Behind a quadcopter's frame, one piece carries its satellite receiver, radio receiver and both antennas, and takes the hit when the aircraft falls on its back end. Datum is midway between two standoffs, on the plate they stand on, x aft; they are 5 mm thick, 20 mm high and 13 mm each side of the centreline. The plates above and below end at x = 3.7 mm, and the ground is 15 mm below. Between the standoffs both plates are notched: the lower one back to x = -1.5 mm, 16 mm wide, and the upper one back to x = -5.5 mm, 17.4 mm wide.

The GPS has an 18 mm square board, 0.8 mm thick, with 1.5 mm of shield below and a 4 mm patch on top that must see the sky. The receiver is 23 x 11 x 3.8 mm, and its T antenna has 3.6 mm boots and lies crosswise. An SMA socket, 1/4-36 with an 8 mm hexagon, holds a 105 mm antenna of 8 g leaning 45 degrees aft, which pulls with about 0.5 N at 7 g. 2,000 a year, outdoors.

The piece must bend in a crash and let radio through: TPU, injection moulded, with draft on its walls. The mould opens fore and aft, so the rooms for the modules open forward.

Two sleeves slide down the standoffs. Their bores narrow from 5.0 mm at the ends to 4.8 mm in the middle and grip without screws. They fill the 20 mm between the plates, so the tail can't rise.

The GPS board slides into two level grooves and snaps behind 0.5 mm barbs, patch upward. The receiver is wedged in a tapered tunnel below, from x = -1 to 22 mm. The tunnel ends at x = 22.2 mm, which leaves a 2 mm wall behind the receiver. The underside runs on to x = 24.2 mm, rising only 0.2 mm from x = 13 mm as draft. If it sloped up to z = 6.5 mm instead, the tunnel would break out of it at x = 14.9 mm, and up to 7 mm of the receiver would stand bare where the tail takes its hits. Two clips underneath have a 2.2 mm mouth and a 3.4 mm bore, so the 3.6 mm boots snap in and hold. The clips stay 5.3 mm above the ground.

The SMA socket passes a 6.5 mm hole in a 2 mm wall that leans 45 degrees. Its hexagon lies in a pocket 0.1 mm tight, so it doesn't turn when the antenna is screwed on.

The part in CadQuery (millimetres):

```python
"""Tail. Slides down the rear standoffs."""

import math
import cadquery as cq

BAY_H = 20
POST_D = 5
REAR_Y = 13
TAIL_FRONT, SLEEVE_FRONT, SLEEVE_IN, SLEEVE_OUT = 3.9, -4, 9.3, 17
TAIL_SIDE = [(TAIL_FRONT, -2.7), (13, -2.5), (24.2, -2.3), (24.5, 12.5), (15, 22), (TAIL_FRONT, 22.2)]  # the underside runs on past the receiver's rear end
TAIL_PLAN = [(24.5, 7.5), (12, 15.2), (TAIL_FRONT, 16.4)]
TAIL_BEVEL = 2.6
TAIL_GROOVES = [[(4, 13.4), (5.2, 13.4), (9.6, 21.3), (8, 21.3)],  # beside the antenna; the others lie on the flank, as seen from behind
                [(8.9, 11), (13.6, 2.6), (13.6, 4.2), (9.8, 11), (12.6, 18.6), (11.8, 18.6)],
                [(11, 11.8), (11.7, 11.8), (13.8, 17.4), (13.1, 17.4)], [(11.7, 9.6), (12.4, 9.6), (14.1, 14), (13.4, 14)]]
TAIL_WALL, GROOVE_DEEP, ROOF_STEP_X, ROOF_STEP = 2, 1.1, 11, 0.5
SMA_X, SMA_Z, SMA_LEAN, SMA_HOLE = 20.5, 16.5, 45, 6.5  # SMA bulkhead, 1/4-36
SMA_FLATS = 8
SMA_FLANGE_T = 2
SMA_GRIP = 0.1
SHELF_Z, ROOM_END = 3.8, 21
GPS_X = 8
GPS_SIZE = 18
GPS_RIM = 1.5
GPS_SHIELD_H = 1.5
GPS_BOARD_T = 0.8
GPS_LIP, GPS_BARB, GPS_RAIL_X = 1.4, 0.5, -2.6  # its board slides in two grooves and snaps behind two barbs, which the standoffs then lock
TUNNEL_Z, TUNNEL_W, TUNNEL_H, TUNNEL_END = -1, 11, 3.8, 22.2  # leaves a wall behind the receiver
DIPOLE_X = 10.3
DIPOLE_Z = -5.2
BOOT_D = 3.6
CLIP_IN, CLIP_OUT, CLIP_END, CLIP_LOW, CLIP_MOUTH, CLIP_BORE = 6.5, 11.1, 15, -9.7, 2.2, BOOT_D - 0.2


def flipped(corners):
    return [(x, -y) for x, y in corners[::-1]]


def both(half):
    """The corners of a symmetric outline, from those at +y."""
    return [*half, *flipped(half)]


def side_prism(corners, reach):
    """A side view (x, z), extruded by reach to the left and to the right."""
    return cq.Workplane("XZ", origin=(0, reach, 0)).polyline(corners).close().extrude(2 * reach)


def plan_prism(half):
    """A symmetric plan view, extruded well past the part's top and bottom."""
    return cq.Workplane("XY", origin=(0, 0, -30)).polyline(both(half)).close().extrude(60)


def sma_plane(depth):
    """The antenna socket's seat, or a plane at some depth below it."""
    lean = math.radians(SMA_LEAN)
    return cq.Plane(
        origin=(SMA_X - depth * math.sin(lean), 0, SMA_Z - depth * math.cos(lean)),
        xDir=(math.cos(lean), 0, -math.sin(lean)),
        normal=(math.sin(lean), 0, math.cos(lean)),
    )


GPS_BOARD_Z = SHELF_Z + GPS_SHIELD_H
GPS_LIP_Z = GPS_BOARD_Z + GPS_BOARD_T + GPS_LIP


def tail_hull():
    (_, low), (_, high), wide, end = TAIL_SIDE[0], TAIL_SIDE[-1], TAIL_PLAN[-1][1], TAIL_PLAN[0][0]

    def bevelled(y):
        half = [(y - TAIL_BEVEL - 1, high + 1), (y + 3, high - TAIL_BEVEL - 3), (y + 3, low + TAIL_BEVEL + 3), (y - TAIL_BEVEL - 1, low - 1)]
        return [*half, *[(-dy, z) for dy, z in half[::-1]]]

    bevels = (
        cq.Workplane("YZ", origin=(TAIL_FRONT, 0, 0))
        .polyline(bevelled(wide)).close()
        .workplane(offset=end - TAIL_FRONT)
        .polyline(bevelled(wide - 3)).close()
        .loft()
    )
    roof_step = side_prism([(ROOF_STEP_X, high + 1), (ROOF_STEP_X, high - ROOF_STEP - 0.1), (end, high - ROOF_STEP - 0.4), (end, high + 1)], wide)
    return side_prism(TAIL_SIDE, wide + 1).intersect(plan_prism(TAIL_PLAN)).intersect(bevels).cut(roof_step)


def tail_rooms():
    """The room for GPS and antenna socket, and the receiver's tunnel. All is open toward the front, with draft."""
    roof, slope = TAIL_SIDE[-1][1] - TAIL_WALL - ROOF_STEP, SMA_X + SMA_Z - (TAIL_WALL + SMA_FLANGE_T) * math.sqrt(2)
    ahead, front, rear, edge = SLEEVE_FRONT - 1, GPS_X - GPS_SIZE / 2, GPS_X + GPS_SIZE / 2, GPS_SIZE / 2
    ceiling = [(ROOM_END, slope - ROOM_END), (slope - roof + 0.2, roof - 0.2), (ahead, roof)]

    upper = side_prism([(ahead, GPS_LIP_Z - 0.1), (ROOM_END, GPS_LIP_Z + 0.2), *ceiling], SLEEVE_OUT).intersect(
        plan_prism([(ROOM_END, 6), (rear - 1, SLEEVE_IN - 0.3), (TAIL_FRONT, SLEEVE_IN)])
    )

    low, high = GPS_BOARD_Z, GPS_BOARD_Z + GPS_BOARD_T
    grooves = side_prism([(ahead, low - 0.15), (rear, low + 0.06), (rear, high - 0.06), (ahead, high + 0.15)], SLEEVE_OUT).intersect(
        plan_prism([(rear, edge - 0.17), (front, edge), (front, edge - GPS_BARB), (front - 0.5, edge - GPS_BARB), (GPS_RAIL_X, edge + 0.1), (ahead, edge + 0.1)])
    )

    hexagon = cq.Workplane(sma_plane(TAIL_WALL)).polygon(6, (SMA_FLATS - SMA_GRIP) / math.cos(math.pi / 6))
    socket = hexagon.extrude(-SMA_FLANGE_T - 0.5)  # keeps the socket from turning
    socket_way = cq.Solid.extrudeLinear(hexagon.val(), [], cq.Vector(-2 * SMA_FLANGE_T - 1, 0, 0))

    tunnel = (
        cq.Workplane("YZ", origin=(TAIL_FRONT, 0, TUNNEL_Z + TUNNEL_H / 2))
        .placeSketch(cq.Sketch().rect(TUNNEL_W, TUNNEL_H).vertices().fillet(0.6))
        .extrude(TUNNEL_END - TAIL_FRONT, taper=0.6)
    )

    return (
        side_prism([(ahead, SHELF_Z - 0.14), (rear + 1, SHELF_Z + 0.14), (ROOM_END, GPS_LIP_Z), *ceiling], SLEEVE_OUT)
        .intersect(plan_prism([(ROOM_END, 6), (rear - 1, edge - GPS_RIM + 0.1), (ahead, edge - GPS_RIM + 0.3)]))
        .union(upper)
        .union(grooves)
        .union(socket)
        .union(cq.Workplane(obj=socket_way))
        .union(tunnel)
    )


hull, rooms = tail_hull(), tail_rooms()

grooves = cq.Workplane("YZ", origin=(TAIL_PLAN[1][0], 0, 0))
for groove in TAIL_GROOVES:
    grooves = grooves.polyline(groove).close().polyline([(-y, z) for y, z in groove]).close()
grooves = grooves.extrude(TAIL_PLAN[0][0]).cut(hull.translate((-GROOVE_DEEP, 0, 0)))

jaw = [(TAIL_FRONT, CLIP_IN), (CLIP_END, CLIP_IN + 0.2), (CLIP_END, CLIP_OUT - 0.2), (TAIL_FRONT, CLIP_OUT)]
clips = (
    side_prism([(TAIL_FRONT, -2), (TAIL_FRONT, CLIP_LOW), (CLIP_END, CLIP_LOW + 0.2), (CLIP_END, DIPOLE_Z - BOOT_D / 2 - 0.2), (DIPOLE_X + 2.2, DIPOLE_Z - CLIP_MOUTH / 2),
                (DIPOLE_X, DIPOLE_Z - CLIP_MOUTH / 2), (DIPOLE_X, DIPOLE_Z + CLIP_MOUTH / 2), (DIPOLE_X + 2.2, DIPOLE_Z + CLIP_MOUTH / 2),
                (CLIP_END, DIPOLE_Z + BOOT_D / 2 + 0.2), (CLIP_END, -0.8), (CLIP_END - 3, -0.8)], CLIP_OUT)
    .edges(cq.selectors.NearestToPointSelector((CLIP_END, 0, CLIP_LOW + 0.2)))
    .fillet(0.8)
    .cut(cq.Workplane("XZ", origin=(DIPOLE_X, CLIP_OUT + 1, DIPOLE_Z)).circle(CLIP_BORE / 2).extrude(2 * CLIP_OUT + 2))
    .intersect(cq.Workplane("XY").polyline(jaw).close().polyline(flipped(jaw)).close().extrude(2 * CLIP_LOW))
)

sleeve = [(TAIL_FRONT, SLEEVE_IN), (TAIL_FRONT, SLEEVE_OUT), (SLEEVE_FRONT + 1.8, SLEEVE_OUT - 0.1), (SLEEVE_FRONT, SLEEVE_OUT - 1.9), (SLEEVE_FRONT, SLEEVE_IN + 1.5), (SLEEVE_FRONT + 1.4, SLEEVE_IN + 0.1)]
sleeves = cq.Workplane("XY").polyline(sleeve).close().polyline(flipped(sleeve)).close().extrude(BAY_H)

# carries the GPS's grooves forward along the sleeves
rails = side_prism([(TAIL_FRONT, SHELF_Z + 0.1), (TAIL_FRONT, GPS_LIP_Z), (GPS_RAIL_X, GPS_LIP_Z - 0.15), (GPS_RAIL_X, SHELF_Z + 0.25)], SLEEVE_IN + 0.5)

# grips the standoff
post = (
    cq.Workplane("XZ")
    .polyline([(0, 0), (POST_D / 2, 0), (POST_D / 2 - 0.1, BAY_H / 2), (POST_D / 2, BAY_H), (0, BAY_H)])
    .close()
    .revolve(360, (0, 0, 0), (0, 1, 0))
)

tail = (
    hull.cut(grooves)
    .union(clips)
    .union(sleeves)
    .union(rails)
    .cut(rooms)
    .cut(post.translate((0, -REAR_Y, 0)))
    .cut(post.translate((0, REAR_Y, 0)))
    .cut(cq.Workplane(sma_plane(0)).circle(SMA_HOLE / 2).extrude(-TAIL_WALL))
)

result = tail
```
